- Four of these hold a resin printer's build plate at a fixed distance below the two bars it hangs from.
- Datum: centre of a flat seat, 12 mm in diameter, in the plate's back; the axis points up.
- The bar's flat underside lies at 53 mm. Its inner edge is 6 mm from the axis.
- An M5 screw runs down the axis from the bar into the plate and clamps the stack with about 4 kN.
- On the side away from that edge, a fixed hook reaches to 6 mm from the axis, between heights 44 and 53 mm. The post must pass it freely when the plate is drawn out along the bar.
- Working load: a 510 N pull on the plate, shared by four. A 240 N push up at a plate corner puts 240 / 4 x (1 + 149/73 + 84/47) = 290 N on the nearest post.
- Wet with liquid resin, then cleaned.
- 1,200 a year.

A plain tube does this job: the screw pulls, and the tube sets the distance. It is 53 mm long, the full gap between seat and bar. All four must match in length, or tightening the screws would bend the plate.

The outside diameter is 10 mm. That leaves 1 mm to the hook when the plate slides out; a 12 mm post would rub on it. The 5.5 mm bore clears the M5 screw.

The clamp force governs the stress. The ring has π/4 x (10² - 5.5²) = 55 mm², so 4 kN gives 73 MPa, well below the yield of 6061-T6. The 290 N push adds 5.3 MPa at most.

I turn it from 10 mm bright bar, whose surface needs no cutting. Each end is faced and drilled in a collet, because from one end the bore would be nearly ten diameters deep. The finished post stays bare.

CAD program (FreeCAD, mm):

```python
"""Plate post."""

import FreeCAD as App
import Part
from FreeCAD import Vector

BAR_ZS = (781, 794)
HANGER_Z = 728
HANGER_D = 10
CLEARANCE = {3: 3.4, 4: 4.5, 5: 5.5, 6: 6.6, 8: 9}
bore = CLEARANCE[5]
outside = HANGER_D
length = BAR_ZS[0] - HANGER_Z

ring = Part.makeCylinder(outside / 2, length)
ring = ring.cut(Part.makeCylinder(bore / 2, length))

result = ring
Part.show(result)
```
